A level deck in an underwater vehicle's flooded nose carries sonars and foam. Datum: the nose tip on the centre line; x to port, y aft, in mm.

- Rests on two upright 10 mm webs at x ±120, from y = 110 to 730.
- Held down by M8 screws at (±140, 260) and (±140, 580), through 25 mm aluminium tube posts. Posts and webs are bare, and fixed to keel bars that carry zinc anodes. All screws are stainless steel A4.
- Above it: sonar array, M8 from below at (±120, 90); mast, M8 from above at (±40, 437), with no access for nuts; two posts, M8 from below at (160, 653) and (270, 653); a flooded vessel, M6 from below at (185, 345) and (245, 345), draining at (215, 345).
- Foam blocks stand at (±450, 562), 220 x 224, and at (±390, 370), 180 x 150. Under water they lift 12 and 6 kg each.
- 10 mm cables pass down at (−30, 220), (60, 560) and (0, 620).
- Room: inside a 700 mm radius about (0, 725), and clear of a 220 mm tunnel at (0, 850).
- Two a year.

Foam on the wings gives the largest bending. It pulls upward, so the hold-down screws resist it. Beyond them, 12 kg at 310 mm and 6 kg at 250 mm make about 51 N m. Over some 640 mm of plate 8 mm thick, that is 51,000 / (640 × 8² / 6) = 7.5 MPa. The webs take part of this moment. If all of it crossed the middle, where the openings and a mast screw leave some 370 mm, it would make 51,000 / (370 × 8² / 6) = 12.9 MPa. Strength would allow thinner plate, but the mast's screws need threads in it, and 8 mm gives an M8 one diameter of grip.

The outline is 1,120 mm wide at the back, to carry the rear foam's outer edges, and tapers to 380 mm at the front to stay inside the round nose. Each front block hangs one corner 36 mm over the slanting edge, about 5% of its footprint; glue holds the rest. The plate's rear edge at y = 730 stops 10 mm short of the tunnel.

Two rounded openings between the webs pass the cables and let water through. A 14 mm hole drains the vessel. The laser cuts everything except the mast's two threads, which are tapped. The plate is bare 6061-T6. In the sea the stainless screws would make it corrode around them, so it must touch posts and webs metal to metal, and through them the zinc anodes. It is also rinsed after each dive.

The part in build123d (millimetres):

```python
"""Platform. x and y count from the nose tip; z = 0 is the upper face, 100 below the tip."""

import math
from collections import namedtuple
from build123d import *

PITCH = {3: 0.5, 4: 0.7, 5: 0.8, 6: 1, 8: 1.25, 10: 1.5, 12: 1.75, 16: 1.5}
CLEAR = {3: 3.4, 5: 5.5, 6: 6.6, 8: 9, 10: 11, 12: 13.5, 16: 16.5}
SUNK_HEAD = 2.24  # ISO 10642, times the thread's size
UP = (0, 0, 1)
DOWN = (0, 0, -1)
ON_BASE = (Align.CENTER, Align.CENTER, Align.MIN)
HANGING = (Align.CENTER, Align.CENTER, Align.MAX)
Bore = namedtuple("Bore", "at along d depth kind sink", defaults=("plain", 0))


def clearance(spots, along, m, wall, sunk=False):
    """Through holes for screws of size m."""
    return [Bore(at, along, CLEAR[m], wall, "plain", SUNK_HEAD * m * sunk) for at in spots]


def tapped(spots, along, m, length, through=False):
    """Threads of size m; blind ones are drilled three pitches deeper."""
    return [Bore(at, along, m, length, "through" if through else "blind") for at in spots]


def polar(r, angle, z):
    return (r * math.cos(math.radians(angle)), r * math.sin(math.radians(angle)), z)


KEEL_X = 140
PLATE_T = 8
PLATFORM = [(190, 70), (560, 420), (560, 730)]  # the port half of its outline
PLATFORM_POST_Y = (260, 580)
ARRAY_FEET = (120, 90)
SONAR_Y = 310
MAST_FOOT = 90
COLLAR_BACK = (80, 62)
MAST_Y = SONAR_Y + COLLAR_BACK[1]
VESSEL_AT = (215, 345)
VESSEL_VENT = 10  # the hole in the vessel's base, through which it floods and drains
JUNCTION_AT = (215, 708)
JUNCTION_FEET = [polar(78, a, 0) for a in (225, 315)]


def bore(holes):
    """Cuts a table of holes into the part in hand."""
    for hole in holes:
        with Locations(Plane(hole.at, z_dir=-Vector(hole.along)).offset(1)):
            Cylinder(hole.d / 2, hole.depth + (1 if hole.kind == "blind" else 1.5), align=HANGING, mode=Mode.SUBTRACT)
        with Locations(Plane(hole.at, z_dir=hole.along)):
            if hole.sink:
                Cone(hole.sink / 2, 0, hole.sink / 2, align=ON_BASE, mode=Mode.SUBTRACT)
            if hole.kind == "blind":
                core, deep = (hole.d - PITCH[hole.d]) / 2, hole.depth + 3 * PITCH[hole.d]
                Cylinder(core, deep, align=ON_BASE, mode=Mode.SUBTRACT)
                with Locations((0, 0, deep)):
                    Cone(core, 0, 0.6 * core, align=ON_BASE, mode=Mode.SUBTRACT)


def mirrored_outline(half):
    """A closed list of points from the half that lies toward +x."""
    return [*half, *[(-x, y) for x, y in reversed(half)]]


MAST_FEET = [(side * 40, MAST_FOOT - 25) for side in (-1, 1)]
VESSEL_FEET = [(side * 30, 0, 0) for side in (-1, 1)]
PLATFORM_POST_HOLES = clearance([(side * KEEL_X, y, 0) for y in PLATFORM_POST_Y for side in (-1, 1)], DOWN, 8, PLATE_T)
PLATFORM_ARRAY_HOLES = clearance([(side * ARRAY_FEET[0], ARRAY_FEET[1], -PLATE_T) for side in (-1, 1)], UP, 8, PLATE_T)
PLATFORM_JUNCTION_HOLES = clearance([(JUNCTION_AT[0] + x, JUNCTION_AT[1] + y, -PLATE_T) for x, y, _ in JUNCTION_FEET], UP, 8, PLATE_T)
PLATFORM_VESSEL_HOLES = clearance([(VESSEL_AT[0] + x, VESSEL_AT[1], -PLATE_T) for x, _, _ in VESSEL_FEET], UP, 6, PLATE_T)
PLATFORM_DRAIN = [Bore((*VESSEL_AT, 0), DOWN, VESSEL_VENT + 4, PLATE_T)]
PLATFORM_MAST_HOLES = tapped([(x, MAST_Y + y, 0) for x, y in MAST_FEET], DOWN, 8, PLATE_T, through=True)


def platform_outline():
    with BuildSketch() as outline:
        Polygon(*mirrored_outline(PLATFORM), align=None)
        fillet(outline.vertices(), 20)
        with Locations((0, 590)):
            RectangleRounded(190, 170, 30, mode=Mode.SUBTRACT)
        with Locations((0, 210)):
            RectangleRounded(170, 110, 30, mode=Mode.SUBTRACT)
        for hole in PLATFORM_POST_HOLES + PLATFORM_ARRAY_HOLES + PLATFORM_JUNCTION_HOLES + PLATFORM_VESSEL_HOLES + PLATFORM_DRAIN:
            with Locations(hole.at[:2]):
                Circle(hole.d / 2, mode=Mode.SUBTRACT)
    return outline.sketch


with BuildPart() as platform:
    extrude(platform_outline(), amount=PLATE_T, dir=DOWN)
    bore(PLATFORM_MAST_HOLES)

result = platform.part
```
